With the door open and 480 V on, technicians work in front of a three-pole transfer switch, and a cover must keep their hands from its lugs and stop the hot gas that its contacts blow forward. Four insulating barriers, 3 mm thick at 100 mm pitch, end in a common plane 200 mm in front of the shaft's axis, and reach from 376 mm below it to 296 mm above; the gas leaves slots 24 mm behind that plane, up to 64 mm above and below the axis, and may escape only upward and downward between the barriers. Shrouds between the barriers already close each bay beyond its lugs, 365 mm below the axis and 285 mm above it; they let the cables through, and the gas by slots 6 mm wide, too narrow for a finger. Brackets at both sides offer M4 threads 80 mm above and below the axis, 169.5 mm from the middle, and end 176.5 mm from it; a palm 80 mm wide may press with 200 N, the cover comes off whenever cables are connected, and 300 are built a year.

The barriers already divide the front into three channels, so a flat sheet across their edges is all that is missing. It turns the gas up and down and has no opening for a finger. I route it from glass-mat laminate, which insulates and withstands the gas. A laser would char its edges, and 300 a year don't justify a die.

The sheet is 672 x 353 mm, as long as the barriers and as wide as the brackets. It is 3 mm thick. A palm between two barriers bends it over a span of 97 mm, with 200 x 97 / 4 / (80 x 3² / 6) = 40 MPa, which the laminate bears.

Four screws hold it, through 4.5 mm holes. They lie above and below the gas slots, where the sheet is pushed outward, and the barriers support the long ends against a push from the front. With so few screws it comes off quickly.

The part in OpenSCAD (millimetres):

```openscad
// Pole guard. It lies on the barriers' front edges, turns the arc gas up and down between them, and keeps hands from the lugs; x points up.

$fn = 96;

CLEAR_4 = 4.5;
PLATE_T = 5;
POLE_PITCH = 100;
BARRIER_T = 3;
SOURCE_END = 210;
LOAD_END = 290;
LUG_STEP = 32;
GUARD_FLANGE = 20;
GUARD_SCREW_OUT = 13;
GUARD_SCREWS = 160;
SHROUD_GAP = 11;
SHROUD_RIM = 11;
// the shrouds that close each bay beyond its lugs
SHROUD_LOW = -LOAD_END - 2 * LUG_STEP - SHROUD_GAP;
SHROUD_HIGH = SOURCE_END + 2 * LUG_STEP + SHROUD_GAP;
// also the barriers' ends
GUARD_LOW = SHROUD_LOW - SHROUD_RIM;
GUARD_HIGH = SHROUD_HIGH + SHROUD_RIM;
STACK = 1.5 * POLE_PITCH + BARRIER_T / 2;  // from the middle pole to each frame plate

function corners(w, h) = [for (sx = [-1, 1], sy = [-1, 1]) [sx * w / 2, sy * h / 2]];

GUARD_SCREW_AT = corners(GUARD_SCREWS, 2 * (STACK + PLATE_T + GUARD_SCREW_OUT));

module rounded_rectangle(w, h, r) {
    offset(r = r)
        square([w - 2 * r, h - 2 * r], center = true);
}

module guard() {
    linear_extrude(height = BARRIER_T)
        difference() {
            translate([(GUARD_LOW + GUARD_HIGH) / 2, 0])
                rounded_rectangle(GUARD_HIGH - GUARD_LOW, 2 * (STACK + PLATE_T + GUARD_FLANGE), 8);
            for (p = GUARD_SCREW_AT)
                translate(p)
                    circle(d = CLEAR_4);
        }
}

guard();
```
